Inside an air shower's fan cabinet a sheet-metal pressure box stands on a deck. Its back is tied to the cabinet's large outer skin, so the box is drawn outward when air pushes on the skin. This part steadies the box's top.

- Datum: middle of the box's top face, which is 720 along the cabinet and 105 deep.
- The cabinet's end skins, 1 mm thick, are at ±499 along the cabinet.
- Load: 430 Pa on 998 x 1,500 of skin is 640 N. Deck and box top share it, so take 320 N here, level and across the cabinet, spread over the 720.
- Clean air rises in front of the box to a port in the roof; keep within the box's depth.
- Filtered air only; nothing may flake off.
- One per booth, 300 booths a year.

The push is level, so the stay works as a beam lying on its side, from one end skin to the other. It is a channel of 1.0 mm stainless 304, laser-cut with two bends, 998 long to meet both skins. Bare 304 has no coating to flake into the clean air.

Its web, 60 wide, lies on the box's top and is welded there. The load runs in the plane of that web, which is its stiff direction, and the two 20 legs stand at the edges where they add most. The moment is 320 x (2 x 998 - 720) / 8 = 51 N m; over about 1,700 mm³ that gives 30 MPa.

A flat strip of the same width would have only 600 mm³ and thin edges that buckle easily.

At 60 the stay keeps 22 inside the box's front and back edges, so the air rising in front of the box is not narrowed.

The model, in build123d:

```python
"""Box stay. From one end of the fan cabinet to the other; it holds the pressure box's top against the air's push on the skin."""

from build123d import *

DEPTH = 1000
T = 1
LONG_BEND, LONG_R = 1200, 3  # longer bends have this inside radius
BOX_STAY_W = 60
RIB = 20


def folded(points, t, plane=Plane.XY, radii=None):
    """Section of bent sheet: one face follows the points, the metal lies on their left, inside radii are t unless given."""
    face = [Vector(p) for p in points]
    ways = [(b - a).normalized() for a, b in zip(face, face[1:])]
    left = [Vector(-w.Y, w.X) for w in (ways[0], *ways, ways[-1])]
    back = [p + (a + b) * t / (1 + a.dot(b)) for p, a, b in zip(face, left, left[1:])]
    with BuildSketch(plane) as section:
        with BuildLine():
            for side, corners in ((1, face), (-1, back)):
                at = corners[0]
                for corner, a, b, r in zip(corners[1:], ways, ways[1:], radii or [t] * len(ways)):
                    turn = a.cross(b).Z
                    reach = (r + t if turn * side > 0 else r) * abs(turn) / (1 + a.dot(b))
                    Line(at, corner - a * reach)
                    at = TangentArc(corner - a * reach, corner + b * reach, tangent=a) @ 1
                Line(at, corners[-1])
            Line(face[0], back[0])
            Line(face[-1], back[-1])
        make_face()
    return section.sketch


length = DEPTH - 2 * T
w = BOX_STAY_W
h = RIB
t = T

points = [(-w / 2, h), (-w / 2, 0), (w / 2, 0), (w / 2, h)]
with BuildPart() as bent:
    extrude(folded(points, t, Plane.XZ, [LONG_R if length > LONG_BEND else t] * 2), length / 2, both=True)

result = bent.part
```
